- Covers the end of a tricycle's handlebar, where a child of seven to ten holds on.
- Bar: enamelled steel tube, 17 mm outside and open at the end, with 87 mm of straight length.
- The bar's end must stay covered if the tricycle falls over.
- It must not turn or slide off under a hard pull, and should go on by hand without tools.
- Used with wet hands, and left in sun and rain.
- 40,000 a year.

Soft, wet-proof and held without fastenings: that points to natural rubber, moulded in one piece and stretched over the tube. The bore is 16 mm, so it grips the 17 mm bar with about 6% of stretch. Plain natural rubber that is held stretched outdoors cracks from ozone and sunlight, and a split grip would bare the tube's end. The compound therefore needs carbon black, wax and an antiozonant, all of grades fit for a child's skin.

The grip is 78 mm long, of which 75 mm goes on the bar. The wall is 2.5 mm. A 3 mm end wall covers the tube's edge, and a 4 mm vent in it lets the air out as the grip is pushed on.

Five rounded rings at 12 mm pitch stand 0.6 mm proud and give wet fingers a hold. A small heel under the closed end stands 2.5 mm out, to check a hand that slides backward.

The part in CadQuery (millimetres):

```python
"""Grip. Along z from its closed end, with finger rings and a heel underneath."""

import cadquery as cq

GRIP_D, GRIP_L, GRIP_END, GRIP_VENT, GRIP_HEEL = 21, 78, 3, 4, 5
GRIP_RINGS, GRIP_PITCH, GRIP_RING_R, GRIP_RING_H = 5, 12, 5, 0.6
GRIP_BORE = 16  # stretched 6% on the bar

grip = (
    cq.Workplane("XY", origin=(0, 0, -GRIP_END))
    .circle(GRIP_D / 2)
    .extrude(GRIP_L)
    .edges("%CIRCLE")
    .fillet(1)
)

for i in range(GRIP_RINGS):
    ring = cq.Solid.makeTorus(
        GRIP_D / 2 + GRIP_RING_H - GRIP_RING_R,
        GRIP_RING_R,
        cq.Vector(0, 0, (i + 1.5) * GRIP_PITCH),
        cq.Vector(0, 0, 1),
    )
    grip = grip.union(cq.Workplane(obj=ring))

heel = cq.Workplane("XY", origin=(0, GRIP_HEEL / 2 - GRIP_D / 2, GRIP_END)).sphere(GRIP_HEEL)
bore = cq.Workplane("XY").circle(GRIP_BORE / 2).extrude(GRIP_L)
vent = cq.Workplane("XY").circle(GRIP_VENT / 2).extrude(GRIP_L, both=True)

result = grip.union(heel).cut(bore).cut(vent)
```
